- Pulley for a toothed belt in a robot's wrist, used at both ends of the belt.
- Datum: the shaft's outer end, measured inward.
- Shaft 15 mm, with an M5 thread 11 mm deep in its end, and a 5 × 5 × 12 mm key centred at 6.5. A circlip, about 22 mm across, has its outer face at 13.3.
- Belt HTD 8M, 12 mm wide, from 0.5 to 12.5. A 65 mm washer screwed to the shaft's end guides its outer edge.
- Turning screw heads of a neighbouring pulley begin at 14.85, out to 23 mm radius.
- The belt's length suits 24 teeth.
- 14 Nm peak, 3,270 rpm, reversing; no play allowed.
- Must come off at a dealer's. The bearing behind takes only 2.5 kN along its axis.
- Dry. 1,200 a year.

Reversing torque without play means that the key can't do the work alone. The bore is ground to 14.984 mm, so the hub grips the shaft, which the thread in its end makes a little softer, with about 92 MPa. The keyway takes 5 mm of the bore's girth, and the chamfers leave 12.7 mm of its length. That holds 0.12 × 92 × (π × 15 − 5) × 12.7 × 15 / 2 = 44 Nm by friction, three times the peak. The key is a safeguard.

Pressed on cold, this fit would need nearly 6 kN. The pulley therefore goes on warm, with the shaft's far end supported where it can be reached. For removal, two M4 threads 36 mm apart take a puller that pushes on the shaft itself, so the bearing carries nothing.

Width is tight. The teeth take 13 mm and a 65 mm flange 1.5 mm, on the inner side only, as the washer guards the outer one. A recess of 48 mm, 1.2 mm deep, lets the hub rest on the circlip and keeps it off the neighbour's screw heads.

It is turned from C45, with milled grooves and a broached keyway.

CAD program (CadQuery, mm):

```python
"""A5 cheek pulley."""

import math
import cadquery as cq

LIGHT = 0.016
PITCH = 0.7  # M4
A6_SEAT = 15
BELT_PITCH = 8
BELT_LINE = 0.69
CHEEK_TEETH = 24
PULLEY_FACE, PULLEY_FLANGE, PULLEY_RECESS, FLANGE_OVER = 13, 1.5, (48, 1.2), 5
GROOVE_DEEP, GROOVE_ROOT, GROOVE_FLARE, GROOVE_TIP = 3.6, 2.65, 9, 0.95  # ISO 13050 H8M: depth, bottom radius, flare of each flank and tip radius
A5_BELT_OUT = 102
SMALL_KEY = (5, 5, 3)
EDGE = 0.3


def belt_groove(r, beyond=1.05):
    """One groove on +x: a round bottom, flared flanks and rounded tips."""
    flare = math.radians(GROOVE_FLARE)
    apex, mouth = r - GROOVE_DEEP + GROOVE_ROOT - GROOVE_ROOT / math.sin(flare), r - 0.1
    half = (mouth - apex) * math.tan(flare)
    side = [(mouth, half), (mouth, half + beyond), (r + 8, half + beyond)]
    points = [(apex, 0), *((u, -v) for u, v in side), *side[::-1], (apex, 0)]
    tips = cq.selectors.BoxSelector((mouth - 0.01, -half - 0.01, -1), (mouth + 0.01, half + 0.01, 1))
    profile = (
        cq.Sketch()
        .polygon(points)
        .vertices(tips)
        .fillet(GROOVE_TIP)
        .reset()
        .vertices("<X")
        .fillet(GROOVE_ROOT)
        .reset()
    )
    return cq.Workplane("XY").placeSketch(profile).extrude(PULLEY_FACE)


SHAFT_END = A5_BELT_OUT + PULLEY_FACE
PULLEY_BACK = A5_BELT_OUT - PULLEY_FLANGE + PULLEY_RECESS[1]

pulley_d = CHEEK_TEETH * BELT_PITCH / math.pi - 2 * BELT_LINE
flange_d = round(pulley_d + FLANGE_OVER)
r, flange_r = pulley_d / 2, flange_d / 2
bore_r, recess_r = (A6_SEAT - LIGHT) / 2, PULLEY_RECESS[0] / 2  # goes on warm, and holds 44 Nm without its key
hub_end, end = SHAFT_END - PULLEY_BACK, PULLEY_FACE + PULLEY_FLANGE

# The teeth run from z = 0 to the flange
outside = [
    (r - EDGE, 0),
    (r, EDGE),
    (r, PULLEY_FACE),
    (flange_r - EDGE, PULLEY_FACE),
    (flange_r, PULLEY_FACE + EDGE),
    (flange_r, end - EDGE),
    (flange_r - EDGE, end),
]
inside = [
    (bore_r + EDGE, 0),
    (bore_r, EDGE),
    (bore_r, hub_end - EDGE),
    (bore_r + EDGE, hub_end),
    (recess_r, hub_end),
    (recess_r, end - EDGE),
    (recess_r + EDGE, end),
]
body = (
    cq.Workplane("XZ")
    .polyline([*outside, *inside[::-1]])
    .close()
    .revolve(360, (0, 0), (0, 1))
    .rotate((0, 0, 0), (0, 0, 1), 180 / CHEEK_TEETH)
)

# Hub keyway
reach = A6_SEAT / 2 + SMALL_KEY[1] - SMALL_KEY[2] + 0.3
keyway = cq.Workplane("XY").box(reach, SMALL_KEY[0], hub_end, centered=(False, True, False))

# Belt teeth
groove = belt_groove(r).val()
grooves = (
    cq.Workplane("XY")
    .polarArray(0, 180 / CHEEK_TEETH, 360, CHEEK_TEETH)
    .eachpoint(lambda loc: groove.moved(loc))
)

# Puller threads
thread_r, thread_depth = 4 / 2, 8
core = (4 - PITCH) / 2
floor = thread_depth + 3 * PITCH
tap = (
    cq.Workplane("XZ")
    .polyline([
        (0, 0),
        (thread_r, 0),
        (thread_r, thread_depth),
        (core, thread_depth),
        (core, floor),
        (0, floor + core * 0.364),
    ])
    .close()
    .revolve(360, (0, 0), (0, 1))
)

result = (
    body.cut(keyway)
    .cut(grooves)
    .cut(tap.translate((0, -18, 0)))
    .cut(tap.translate((0, 18, 0)))
)
```
